The ceiling light of a display cabin is a shallow round box under a metal lid, which is polished and blackened. An LED strip runs round its wall, and an opal diffuser closes it below. The dark lid swallows much of the light; this part is to send it down instead.

Positions are from the lid's centre, with y to the rear:
- Box wall: 686 mm bore.
- Six hexagon pillars, 5.5 mm across flats, on a 674 mm circle, the first on the x axis, stand against the lid.
- A 40 mm square post meets the lid at y = 220 mm.
- A hand hole, 100 x 70 mm with 15 mm corners, is centred at y = 290 mm and must stay open.
- A microphone's rubber holder, 15 mm across, sits at y = -325 mm.
- The part hangs overhead for years in warm air and must not drop or rattle.
- 100 are needed each year.

White paint would do, but it would have to be masked off a lid that is polished and blackened outside. A self-adhesive white PET film, 0.5 mm thick, goes on after finishing and needs no fasteners that could rattle. At 100 a year a cutting die doesn't pay, so it is cut by laser.

The disc is 680 mm across and stops 3 mm short of the box wall, so it can be laid by hand without creasing at the edge.

The pillars stand close to that edge. A 12 mm cut at each one opens through the rim as a notch, and the pillar seats on bare metal instead of on soft film. The post gets a 46 mm square opening, 3 mm clear all round. The hand hole is cut to its own outline. The microphone has an 18 mm hole, 1.5 mm clear of its holder, which leaves 6 mm of film outside it.

The model, in FreeCAD:

```python
"""Cap reflector. Self-adhesive white film: it throws the strip's light down through the diffuser.
The face at z = 0 sticks to the lid, and z points down."""

import math
import FreeCAD as App
import Part
from FreeCAD import Vector

ROUND_SCREWS = 6  # the pillars, on BEZEL_CIRCLE
BEZEL_CIRCLE = 674
REFLECTOR_D, REFLECTOR_T, REFLECTOR_NOTCH = 680, 0.5, 12  # lines the dark lid
HAND_HOLE = (100, 70)
HAND_HOLE_Y = 290
MICROPHONE_AT, MICROPHONE_HOLE = (0, -325), 12
POLE_Y = 220
POLE_W = 40
POLE_R = 4
POLE_GAP = 3  # all round the post

CUT_T = REFLECTOR_T + 2  # cutters stand 1 mm proud on both sides


def polar(r, angle):
    return r * math.cos(math.radians(angle)), r * math.sin(math.radians(angle))


def circle_of(d, count=4, first=45):
    """Points evenly spaced on a pitch circle."""
    return [polar(d / 2, first + 360 * k / count) for k in range(count)]


BEZEL_SCREWS = circle_of(BEZEL_CIRCLE, ROUND_SCREWS, 0)


def rounded_cutter(width, height, radius, y):
    """Block with rounded upright edges, centred on (0, y)."""
    block = Part.makeBox(width, height, CUT_T, Vector(-width / 2, y - height / 2, -1))
    return block.makeFillet(radius, [e for e in block.Edges if e.BoundBox.ZLength > CUT_T / 2])


def pole_way():
    return rounded_cutter(POLE_W + 2 * POLE_GAP, POLE_W + 2 * POLE_GAP, POLE_R, POLE_Y)


def notch(x, y):
    """Cutter for one pillar, turned so that its seam lies outside the disc."""
    cutter = Part.makeCylinder(REFLECTOR_NOTCH / 2, CUT_T)
    cutter.rotate(Vector(0, 0, 0), Vector(0, 0, 1), math.degrees(math.atan2(y, x)))
    cutter.translate(Vector(x, y, -1))
    return cutter


reflector = Part.makeCylinder(REFLECTOR_D / 2, REFLECTOR_T)
cutters = [pole_way(), rounded_cutter(*HAND_HOLE, 15, HAND_HOLE_Y)]
cutters += [notch(x, y) for x, y in BEZEL_SCREWS]
cutters.append(Part.makeCylinder(MICROPHONE_HOLE / 2 + 3, CUT_T, Vector(*MICROPHONE_AT, -1)))
reflector = reflector.cut(cutters)

result = reflector
Part.show(result)
```
